This plate is the foot of a small desktop robot arm and carries everything above it. Take the middle of the plate as datum. Four M3 screws serve as feet and also fasten the arm to a panel; they stand on a 60 mm square, at x and y ±30 mm. Two upright M3 posts, at x = 0 and y = ±21 mm, carry the arm and are clamped by nuts on both faces. With the arm at full reach, the posts bring in a tilting moment of 0.076 N m, in any direction. The whole arm with its load weighs about 160 g. The feet are 10 mm long under their heads and must keep 4.4 mm of thread free below their nuts, which are 2.4 mm high. The plate may not exceed 80 x 80 mm. It is used indoors. We need 2,000 a year, with almost no money for tooling.

The feet settle the thickness. A 10 mm screw less the 2.4 mm nut and 4.4 mm of free thread leaves 3.2 mm, so 3 mm sheet fits and a 4 mm one doesn't. I laser-cut it from acrylic, which needs no tool at 2,000 a year.

The outline is 71 mm square, 5.5 mm beyond the foot centres, so each screw head sits fully on the plate. With corners of R8, 2.8 mm of material remains between a foot hole and the corner arc. All six holes are 3.3 mm, for clearance on M3.

Strength is no issue overall. Across the line of the posts, 71 less two holes is 64.4 mm, giving a section modulus of 64.4 x 3²/6 = 97 mm³, so 76 N mm makes 0.8 MPa. The stress is higher close to the nuts, and acrylic is brittle, so they are tightened gently.

Standing loose on its feet, the arm tips over at full reach: its weight holds it down with 0.16 x 9.81 x 30 = 47 N mm, against 76. An 80 mm plate, with the feet 34.5 mm out, would give only 54. So before the arm reaches out fully, its feet must be fastened with M3 nuts to a fixed panel, up to 2 mm thick for these screws.

The model, in build123d:

```python
"""Base plate."""

from build123d import *

SHEET = 3
M3_HOLE = 3.3
BASE_SIDE, BASE_R, FOOT_PITCH = 71, 8, 60
DECK_SCREW_PITCH = 42
FEET = GridLocations(FOOT_PITCH, FOOT_PITCH, 2, 2).local_locations
DECK_SCREWS = GridLocations(0, DECK_SCREW_PITCH, 1, 2).local_locations

with BuildPart() as plate:
    with BuildSketch():
        RectangleRounded(BASE_SIDE, BASE_SIDE, BASE_R)
        with Locations(*FEET, *DECK_SCREWS):
            Circle(M3_HOLE / 2, mode=Mode.SUBTRACT)
    extrude(amount=SHEET)

result = plate.part
```
